Each of the two control sticks on a toy remote needs a thumb piece. Take the stick's pivot as the origin, with heights along the stick.

The stick ends in a round ABS stem, from a shoulder at 14.6 mm up to its tip at 18.6 mm. It is 4.0 mm in diameter at the shoulder and narrows to 3.92 mm at 18.2 mm, where the tip's chamfer begins. It tilts 25° every way over a face that lies 9.7 mm above the pivot. A child's thumb pushes it sideways and must not slip off, even when damp. For packing, the piece is pulled off by hand and parked in a socket: hexagonal, 6.3 mm across flats, 4 mm deep, with ribs that leave 5.9 mm between them. So it has to hold well in both places and still come off many times. Keep it below 24 mm from the pivot. Volume is 400,000 a year.

Two fits decide this piece: one inside, on the stem, and one outside, in the parking socket. I mould it in ABS as a pad on a sleeve.

The bore is 4.1 mm at its mouth and 4.02 mm at its end, clear of the tapering stem, and three small crush ribs reach in to 3.86 mm near the mouth and 3.82 mm at the end. The ribs are there to hold it, and the nearly fitting bore takes the thumb's side push over 4 mm of stem. A full press fit would vary more from shot to shot and could split the sleeve.

I size the ribs from the stem's thin end, 3.92 mm. They overlap the stem by 0.13 mm on the diameter near the shoulder and by 0.095 mm near the tip, so if stem and ribs are each 0.03 mm off, at least 0.035 mm is left. Ribs sized from the full 4.0 mm would overlap it by 0.05 mm near the shoulder and by only 0.015 mm near the tip; the same scatter would leave nothing, and the piece would come off in play. The closer ribs only take deeper grooves in the core pin, and give about the overlap that the parking socket has.

Outside, the sleeve is 6.0 mm at its end and 6.1 mm higher up, so the socket's ribs at 5.9 mm grip it. It is 3.4 mm long and does not bottom in the 4 mm socket.

The pad is 9.3 mm across. A shallow dish in the middle and a ring of twelve blunt, tapered studs, 0.6 mm high, keep a damp thumb in place. The studs end at 21 mm. The pad's lower edge is the parting line, so the mould opens straight.

The part in CadQuery (millimetres):

```python
"""Stick top. Thumb pad with a ring of studs round a dish, on a sleeve."""

import math
import cadquery as cq

GRIP, GRIP_PLAY, GRIP_RIB_D = 0.05, 0.05, 0.6  # press fits in ABS, a side: crush ribs stand into what they hold, and the bore stays clear
STEM_D = 4
STEM_TOP = 18.6
TOP_D, TOP_SLEEVE_D, TOP_Z, TOP_STUDS = 9.3, 6.1, (14.6, 18, 20.4), 12


def tan(degrees):
    return math.tan(math.radians(degrees))


def turned(profile):
    """A solid about z from (r, z) corners."""
    return cq.Workplane("XZ").polyline(profile).close().revolve(360, (0, 0, 0), (0, 1, 0))


def post(d, z0, z1, taper):
    """A round post of diameter d at z0, which narrows by taper on its way to z1."""
    return turned([(0, z0), (d / 2, z0), (d / 2 - abs(z1 - z0) * tan(taper), z1), (0, z1)])


def grip_ribs(d, z0, z1, count=3, start_angle=0):
    """Crush ribs round a shaft of diameter d, which enters at z0."""
    r, lead = GRIP_RIB_D / 2, math.copysign(0.6, z1 - z0)
    rib = turned([(0, z0), (r - GRIP - 2 * GRIP_PLAY, z0), (r - 0.02, z0 + lead), (r, z1), (0, z1)])
    return cq.Workplane("XY").polarArray(d / 2 - GRIP + r, start_angle, 360, count).eachpoint(rib.val())


low, under, top = TOP_Z
bore, sleeve, r = STEM_D / 2 + GRIP_PLAY, TOP_SLEEVE_D / 2, TOP_D / 2

pad = turned([(bore, low), (sleeve - 0.05, low), (sleeve, under), (r, under + 0.7), (r - 0.05, top), (2.1, top), (1.5, top - 0.6),
              (0, top - 0.7), (0, STEM_TOP), (bore - 0.04, STEM_TOP)])
pad = pad.faces(">Z").edges(cq.selectors.RadiusNthSelector(-1)).fillet(0.4)

studs = (
    cq.Workplane("XY")
    .polarArray(r - 1.25, 0, 360, TOP_STUDS)
    .eachpoint(post(1.3, top - 0.1, top + 0.6, 25).val())
)

result = (
    pad
    .union(grip_ribs(STEM_D - 0.08, low, STEM_TOP))  # sized from the stem's thin end
    .union(studs)
)
```
